In the reservoir of a gas-pressurised damper this piston keeps oil and nitrogen apart in a 37 mm bore, sealed by a 33 x 2 mm O-ring and guided by a split band 37 x 34 x 4 mm. With the damper extended its oil face is the datum: a bolt head stands 6.4 mm away on the oil side and a flat end cap 35 mm away on the gas side, and a full stroke pushes in 5.8 cm³ of oil, which may raise the 1.1 MPa gauge charge by no more than a third. If the gas is ever lost, the piston lands on the end cap and must bear oil at 5 MPa; 30,000 are needed a year.

The pressure limit decides the shape. A solid piston 16 mm long leaves 19 mm of bore, or 20.4 cm³ of gas, and the charge would rise by about 43% even in a slow stroke, in which the gas keeps its temperature. A hollow on the gas side, 28 mm across and 11 mm deep, adds 6.8 cm³ and brings that rise down to about 29%.

A fast full stroke gives the gas no time to cool, and the rise is then 1.2 × ((27.2 / 21.4)^1.4 − 1) = 0.48 MPa, or about 43%: with the end cap 35 mm away, the piston misses the limit of a third by about 10 points. The crown and wall can't spare the room that is lacking, so the can's designer is asked for a can 7 mm longer, all of it in the bore between piston and end cap; the piston itself stays the same. That puts the end cap 42 mm from the oil face, gives 34.7 cm³ of gas and holds the fast rise to about 32%.

The hollow leaves a 5 mm crown. With the gas gone and the rim on the end cap, the crown acts as a simply supported disc: 1.24 × 5 × 18.35² / 5² = 84 MPa, against about 275 MPa for 6061-T6 aluminium.

The 16 mm length holds the O-ring groove near the oil face and the band's groove behind it, which keeps the piston square in the bore. At the band the wall is still 3 mm thick. The outside is 36.7 mm, so only band and seal touch the bore. Everything is round, so the piece is turned from bar and tumbled.

The part in FreeCAD (millimetres):

```python
"""Floating piston."""

import FreeCAD as App
import Part
from FreeCAD import Vector

GLAND = {1.5: (1.2, 2), 2: (1.6, 2.7)}
BAND_T = 1.5
BAND_GROOVE = 4.15
CAN_BORE = 37
FLOAT_L = 16
FLOAT_GLAND = 2.5
FLOAT_BAND = 9
FLOAT_HOLLOW = (28, 11)


def groove(root, z, width):
    base = Vector(0, 0, z)
    outer = Part.makeCylinder(root / 2 + 5, width, base)
    return outer.cut(Part.makeCylinder(root / 2, width, base))


def gland(in_bore, cord, z):
    depth, width = GLAND[cord]
    return groove(in_bore - 2 * depth, z, width)


d = CAN_BORE - 0.3
piston = Part.makeCylinder(d / 2, FLOAT_L)
rims = [e for e in piston.Edges if isinstance(e.Curve, Part.Circle)]
piston = piston.makeChamfer(0.4, rims)

hollow_d, hollow_depth = FLOAT_HOLLOW
hollow = Part.makeCylinder(hollow_d / 2, hollow_depth, Vector(0, 0, FLOAT_L - hollow_depth))
piston = piston.cut(hollow)
piston = piston.cut(gland(CAN_BORE, 2, FLOAT_GLAND))
piston = piston.cut(groove(CAN_BORE - 2 * BAND_T, FLOAT_BAND, BAND_GROOVE))

result = piston
Part.show(result)
```
